The pawl of a reversible ratchet handle, on a binder for truck chain. Origin at its pivot; the ratchet wheel's axis lies at x = -54.

- Wheel: 12 parallel-sided teeth, 5.2 mm wide and 20 mm long, 68 mm across the tips and 57 mm across the roots.
- Pivot pin: 9.9 mm, in a fork with a 24 mm gap. The fork's root is at x = 21, and its sides end about 22 mm either side of the pivot.
- A domed plunger, 11.7 mm across, presses along the x axis toward the pivot with 12 to 16 N. Its tip rests at x = 14.2 and can give way about 3 mm.
- Three settings must hold by themselves: tighten, loosen, and free with at least 1 mm between pawl and teeth.
- A gloved thumb changes the setting with 40 N at most.
- Drive load: 216 N·m about the wheel, in either direction.
- Grit, rain, little grease. 30,000 a year.

One symmetrical pawl with two noses covers both directions, and its outline does all the work. Investment casting in 42CrMo4 gives that outline directly; only the pivot hole is drilled, before hardening.

Rocked 27°, a nose 5.4 mm thick at its rounded toe bottoms between two teeth. The tooth pushes it with about 7 kN, on a line that passes 6 to 8 mm from the pivot on the side that pulls the nose in, so the plunger carries no drive load. In the middle setting both noses clear the teeth by more than 9 mm. The idle nose stands about 13 mm out of the fork for the thumb.

The tail has a flank for each driving setting, which the plunger meets at about 28°, steep enough to send the nose home. Between them a shallow notch holds the free setting. The hollow underside lets the teeth lift the nose on the return stroke.

The hub is 18 mm across and 23 mm wide, so it, not the 20 mm body, runs against the fork. The 10.2 mm hole is loose for grit.

The model, in OpenSCAD:

```openscad
// Pawl.

$fn = 96;
eps = 0.01;

WHEEL_W = 20;
HUB_W = 23;
PAWL_HUB_D = 18;
PAWL_HOLE = 10.2;
PAWL_SIDE = [[16.2, 1.6, 1],  // lobe of the tail
             [4.1, -10.4, 18],  // flank, which meets the plunger at 28 degrees over the whole lift
             [15.7, 12.6, -7.5],  // room for the plunger
             [-11, 8, 19.5],  // back
             [-12.5, 29.4, 2.7],  // heel of the nose
             [-17.1, 28.1, 2.7],  // toe of the nose
             [-25.8, 12, -15]];  // underside, which the teeth lift
PAWL_NOTCH = [19.9, 0, -3];  // holds neutral


function normal(a, b) =
    let (dx = b[0] - a[0], dy = b[1] - a[1])
    atan2(dy, dx) - acos((a[2] - b[2]) / norm([dx, dy]));

function on(circle, angle) =
    [circle[0] + circle[2] * cos(angle), circle[1] + circle[2] * sin(angle)];

function positive_angle(a) = (a % 360 + 360) % 360;

// The closed outline of arcs and their common tangents, anticlockwise round the circles.
function outline(circles) =
    let (n = len(circles))
    [for (i = [0 : n - 1])
        let (circle = circles[i],
             start = normal(circles[(i + n - 1) % n], circle),
             end = normal(circle, circles[(i + 1) % n]),
             way = circle[2] > 0 ? 1 : -1,
             sweep = way * positive_angle(way * (end - start)),
             steps = max(1, ceil(abs(sweep) * $fn / 360)))
        for (k = [0 : steps]) on(circle, start + sweep * k / steps)];

function both_sides(middle, side) =
    [middle,
     each side,
     for (i = [len(side) - 1 : -1 : 0]) [side[i][0], -side[i][1], side[i][2]]];

module pawl_outline() {
    polygon(outline(both_sides(PAWL_NOTCH, PAWL_SIDE)));
}

module pawl_casting() {
    linear_extrude(WHEEL_W, center = true) pawl_outline();
    cylinder(h = HUB_W, d = PAWL_HUB_D, center = true);
}

module pawl() {
    difference() {
        pawl_casting();
        cylinder(h = HUB_W + 2 * eps, d = PAWL_HOLE, center = true);
    }
}

pawl();
```
